Hold a worm gearmotor upright beside a folding camera mast. Take the top of the base plate as z = 0 and the mast's middle plane as y = 0, with the shaft along y.

- **Gearmotor:** mounting face at y = -15, shaft axis at z = 46. It has a 12 mm pilot, 2 mm long, and M3 threads at x = ±17, z = 16 and 46. Its underside is at z = 6.5.
- **Clutch disc:** 24 mm diameter, turns on the shaft; its near face is at y = -11.5.
- **Base plate:** 3.4 mm holes at x = ±14, y = -25 and -36, screws from below. An insulating tray on it has a 44.4 × 30.4 mm opening centred at y = -27.
- **Drive cover:** 54 mm wide, reaches from z = 2 to z = 56 and closes against the motor side.

The mast's clutch lets through 13 N at a point 205 mm above the shaft, fore or aft. Build rate: 30 a year.

Between the motor's face and the clutch disc there are 3.5 mm. A 3 mm sheet fits and leaves 0.5 mm of air. So the bracket is 5052-H32, laser-cut and bent once into an L, then drilled, countersunk and tapped.

The upright is 56 mm wide and 56.5 mm high, so from z = 8 up the cover's edge lands on metal. A 12.2 mm hole centres the motor on its pilot, and four countersunk M3 hold it with their heads flush.

The foot turns under the motor, 44 mm wide and 30 mm long, and drops into the tray's opening. It has M3 threads of its own, because nobody can reach a nut there. The upright widens only from z = 8, above the bend's 6 mm outer radius.

The caught mast tips the foot with 13 × (205 + 46) = 3,260 N mm. Over 28 mm between the screw rows that is 117 N, or 58 N a screw.

The model, in FreeCAD:

```python
"""Drive bracket. Here z = 0 lies 24 mm above the top of the base plate."""

import math

import FreeCAD as App
import Part
from FreeCAD import Vector

CLEAR = {2: 2.4, 2.5: 2.9, 3: 3.4, 4: 4.5, 5: 5.3}
SINK_D = 6.8  # countersink for ISO 10642 M3
TUBE_H = 15
SHRINK = 0.5
PLATE_T = 3  # sheet thickness
PILOT_D = 12
TRAY_H = 16
RAIL_LOW = -TUBE_H / 2 - SHRINK
BASE_UP = RAIL_LOW - TRAY_H
PIVOT_UP = 22
BRACKET_Y, BRACKET_W, BRACKET_TOP, BRACKET_R = -12, 56, 32.5, 13
FOOT_W, FOOT_L, BEND_R, SHOULDER_UP = 44, 30, 3, -16
FOOT_SCREWS = [(x, y) for x in (-14, 14) for y in (-25, -36)]
GEARBOX_Y = BRACKET_Y - PLATE_T
GEARBOX_SCREWS = [(x, up) for x in (-17, 17) for up in (-8, 22)]


def arch(y, width, low, top, radius):
    """An upright rectangle with its two upper corners rounded."""
    side, flat, spring = width / 2, width / 2 - radius, top - radius
    d = radius * math.sqrt(0.5)
    left = Part.Arc(Vector(-flat, y, top), Vector(-flat - d, y, spring + d), Vector(-side, y, spring))
    right = Part.Arc(Vector(side, y, spring), Vector(flat + d, y, spring + d), Vector(flat, y, top))
    edges = [
        Part.makeLine(Vector(-side, y, low), Vector(side, y, low)),
        Part.makeLine(Vector(side, y, low), Vector(side, y, spring)),
        right.toShape(),
        Part.makeLine(Vector(flat, y, top), Vector(-flat, y, top)),
        left.toShape(),
        Part.makeLine(Vector(-side, y, spring), Vector(-side, y, low)),
    ]
    return Part.Face(Part.Wire(edges))


# foot and bend
toe, top = BRACKET_Y - FOOT_L, BASE_UP + PLATE_T
x = -FOOT_W / 2
bend_y, bend_up = GEARBOX_Y - BEND_R, top + BEND_R  # centre of both bend radii
outer_r = BEND_R + PLATE_T
c = math.sqrt(0.5)
outer = Part.Arc(
    Vector(x, bend_y, BASE_UP),
    Vector(x, bend_y + outer_r * c, bend_up - outer_r * c),
    Vector(x, BRACKET_Y, bend_up),
)
inner = Part.Arc(
    Vector(x, GEARBOX_Y, bend_up),
    Vector(x, bend_y + BEND_R * c, bend_up - BEND_R * c),
    Vector(x, bend_y, top),
)
section = Part.Wire([
    Part.makeLine(Vector(x, toe, BASE_UP), Vector(x, bend_y, BASE_UP)),
    outer.toShape(),
    Part.makeLine(Vector(x, BRACKET_Y, bend_up), Vector(x, BRACKET_Y, SHOULDER_UP)),
    Part.makeLine(Vector(x, BRACKET_Y, SHOULDER_UP), Vector(x, GEARBOX_Y, SHOULDER_UP)),
    Part.makeLine(Vector(x, GEARBOX_Y, SHOULDER_UP), Vector(x, GEARBOX_Y, bend_up)),
    inner.toShape(),
    Part.makeLine(Vector(x, bend_y, top), Vector(x, toe, top)),
    Part.makeLine(Vector(x, toe, top), Vector(x, toe, BASE_UP)),
])
foot = Part.Face(section).extrude(Vector(FOOT_W, 0, 0))
plate = arch(BRACKET_Y, BRACKET_W, SHOULDER_UP, BRACKET_TOP, BRACKET_R).extrude(Vector(0, -PLATE_T, 0))
bracket = foot.fuse(plate).removeSplitter()

back = Vector(0, -1, 0)
bracket = bracket.cut(Part.makeCylinder(PILOT_D / 2 + 0.1, PLATE_T, Vector(0, BRACKET_Y, PIVOT_UP), back))
for x, up in GEARBOX_SCREWS:
    head = Vector(x, BRACKET_Y, up)
    bracket = bracket.cut(Part.makeCylinder(CLEAR[3] / 2, PLATE_T, head, back))
    bracket = bracket.cut(Part.makeCone(SINK_D / 2, 0, SINK_D / 2, head, back))  # 90 degrees
for x, y in FOOT_SCREWS:
    bracket = bracket.cut(Part.makeCylinder(3 / 2, PLATE_T, Vector(x, y, BASE_UP)))

result = bracket
Part.show(result)
```
